A cart's charging lead, 18 mm thick, 6 m long and 2.4 kg, is hung up in loops when not in use, and this part is the surface that the loops rest on. Four passes of the lead lie on it side by side, and the lead may not be bent to a radius under 180 mm. It is welded between two upright 3 mm plates, whose curved edges run at a radius of 194 mm about a level axis and end 153 to 154 mm above that axis; people handle the lead many times a day, and 25 saddles are needed a year.

A lead kept on a peg takes a kink, so the saddle is part of a cylinder. Its outer radius of 200 mm bends the lead's centre to 209 mm, above the limit of 180.

Four passes of 18 mm need 72 mm. The saddle is 80 mm deep, so that they lie loosely beside each other.

It wraps 72°, evenly about the top. Its inner surface, at a radius of 198 mm, stays 4 mm outside the plates' curved edges, and its ends stop at least 6 mm above where the plates end. So there is plate behind the whole arc for the weld.

DC01 sheet of 2 mm rolls easily and carries 24 N of cable without effort. The blank is a plain rectangle, laser-cut and then rolled; it is coated after welding.

The lead and people's hands rub over the saddle's two free ends many times a day. Square edges there would chafe the lead and could cut a hand, so the edges of both ends are rounded to a radius of 1 mm, half the sheet's thickness, before the saddle is welded and coated.

CAD program (FreeCAD, mm):

```python
"""Hanger saddle. Its level axis is drawn along z, and y points up."""

import FreeCAD as App
import Part
from FreeCAD import Vector

r = 200
deep = 80
saddle_t = 2
wrap = 72

start, end = 90 - wrap / 2, 90 + wrap / 2
outer = Part.makeCircle(r, Vector(0, 0, 0), Vector(0, 0, 1), start, end)
inner = Part.makeCircle(r - saddle_t, Vector(0, 0, 0), Vector(0, 0, 1), start, end)
ends = [Part.makeLine(a.Point, b.Point) for a, b in zip(outer.Vertexes, inner.Vertexes)]
band = Part.Face(Part.Wire([outer, ends[1], inner, ends[0]]))

saddle = band.extrude(Vector(0, 0, deep))
upright = [e for e in saddle.Edges if e.BoundBox.ZLength > deep / 2]
saddle = saddle.makeFillet(saddle_t / 2 - 0.01, upright)  # round ends for lead and hands; a hair under half the sheet, so that the fillets don't meet

result = saddle
Part.show(result)
```
